Inside the rear of a motor can of 22.8 mm bore, this insulating part carries two flat brass terminals, keeps the magnets from sliding back and supports a circuit board outside. Take the rear cover's inner face as datum: the terminals stand 9.05 mm to each side of the axis, 0.3 mm thick, with 2.1 mm wide stems running out and heads 3.9 mm wide and 2.8 mm high starting 1.5 mm inside; the magnets end 7.3 mm inside; the board lies 1.8 mm outside, with 3.7 mm long solder pads round the stems; the cover has a 2.3 × 6.7 mm window at each stem, and the can two 2.8 mm wide notches in line with them, ending 1.4 mm inside. A 6.6 mm bearing flange and the commutator occupy the middle, brush springs push on the heads, soldering reaches 250 °C, and 200,000 are needed yearly.

Soldering at 250 °C decides the material: PPS with 40 % glass melts at 280 °C. Moulding gives the cup, keys and posts in one shot.

The cup has a 1 mm floor with a 7 mm hole, which clears the bearing flange and lets a sleeve through to spread the brushes at assembly. Its wall, about 1 mm with 1° draft, rises 6.9 mm and stops the magnets after 0.4 mm.

Two keys, 2.7 mm wide, fix its angle in the can's notches. Posts of 2.1 × 6.5 mm pass through the cover's windows, insulate the stems from the steel and end 1.8 mm out, where the board rests. Each post's end is relieved 0.6 mm deep over 4.5 mm, leaving two feet clear of the solder pad.

The stems press into slots 2.06 mm wide, 0.04 mm tight. The heads sit on steps 1.5 mm high, and a back behind each, up to 2.9 mm, takes the spring's push.

The model, in CadQuery:

```python
"""Brush holder. z = 0 is the rear cover's inner face and +z points into the can; the levels named _Z count from the can's front face."""

import cadquery as cq

CAN_D = 24.4
CAN_L = 30.8
CAN_T = 0.8
CAN_BORE = CAN_D - 2 * CAN_T
DENT_Z = -2.5
DENT_L = 1.2
KEY_NOTCH_W = 2.8
KEY_NOTCH_L = 2.8
STAKE_L = 0.6
COVER_Z = -CAN_L + STAKE_L
HOLDER_D = CAN_BORE - 0.1
KEY_W = KEY_NOTCH_W - 0.1
KEY_R = CAN_D / 2 - 0.1
HOLDER_Z = COVER_Z + CAN_T
HOLDER_WALL, HOLDER_HOLE, HOLDER_DRAFT = 1, 7, 1  # a sleeve through the hole spreads the brushes for assembly
KEY_H = KEY_NOTCH_L - STAKE_L - CAN_T
POST_W, POST_T, POST_OUT, POST_IN = 6.5, 2.1, 1.8, 1.5
POST_RELIEF_W, POST_RELIEF = 4.5, 0.6  # each post ends in two feet, clear of the solder pad
TERMINAL_SPAN = 18.1
TERMINAL_W = 2.1
TERMINAL_T = 0.3
TERMINAL_HEAD_W = 3.9
TERMINAL_HEAD_H = 2.8
TERMINAL_GRIP = 0.04
MAGNET_L = 19
MAGNET_Z = DENT_Z - DENT_L / 2 - MAGNET_L
HOLDER_H = MAGNET_Z - HOLDER_Z - 0.4  # the holder's wall stops the magnets' rear ends
CAST_DRAFT = 3


def keyed_disc(d):
    """The holder's outline: a disc with a key for each notch of the can."""
    return cq.Sketch().rect(CAN_D, KEY_W).circle(KEY_R, mode="i").circle(d / 2).clean()


inner = HOLDER_D / 2 - HOLDER_WALL
pocket = (
    cq.Workplane("XY", origin=(0, 0, HOLDER_WALL))
    .circle(inner - 0.1)
    .extrude(HOLDER_H, taper=-HOLDER_DRAFT)
    .faces("<Z")
    .edges()
    .fillet(HOLDER_WALL / 2)
)
holder = (
    cq.Workplane("XY")
    .placeSketch(keyed_disc(HOLDER_D))
    .extrude(KEY_H)
    .union(cq.Workplane("XY").circle(HOLDER_D / 2).extrude(HOLDER_H, taper=HOLDER_DRAFT))
    .cut(pocket)
    .cut(cq.Workplane("XY").circle(HOLDER_HOLE / 2).extrude(HOLDER_H, both=True))
)

# Posts carry the terminals through the cover, and the board rests on their feet
post_outline = (
    cq.Sketch()
    .rarray(TERMINAL_SPAN, 1, 2, 1)
    .rect(POST_T, POST_W)
    .reset()
    .vertices()
    .fillet(0.4)
    .reset()
)
posts = (
    cq.Workplane("XY")
    .workplane(invert=True)
    .placeSketch(post_outline)
    .extrude(POST_OUT, taper=HOLDER_DRAFT)
)
relief = (
    cq.Workplane("XY", origin=(0, 0, -POST_OUT))
    .rect(CAN_D, POST_RELIEF_W)
    .extrude(POST_RELIEF, taper=CAST_DRAFT)
)
holder = holder.union(posts).cut(relief)

# Inside, a step and a back for each terminal's head
for start, height in (
    (TERMINAL_SPAN / 2 - POST_T / 2, POST_IN),
    (TERMINAL_SPAN / 2 + TERMINAL_T / 2, POST_IN + TERMINAL_HEAD_H / 2),
):
    end = inner + 0.3
    holder = holder.union(
        cq.Workplane("XY", origin=(0, 0, HOLDER_WALL))
        .rarray(start + end, 1, 2, 1)
        .rect(end - start, TERMINAL_HEAD_W)
        .extrude(height - HOLDER_WALL)
    )

terminal_slots = (
    cq.Workplane("XY")
    .rarray(TERMINAL_SPAN, 1, 2, 1)
    .box(TERMINAL_T, TERMINAL_W - TERMINAL_GRIP, 2 * HOLDER_H)
)
result = holder.cut(terminal_slots)
```
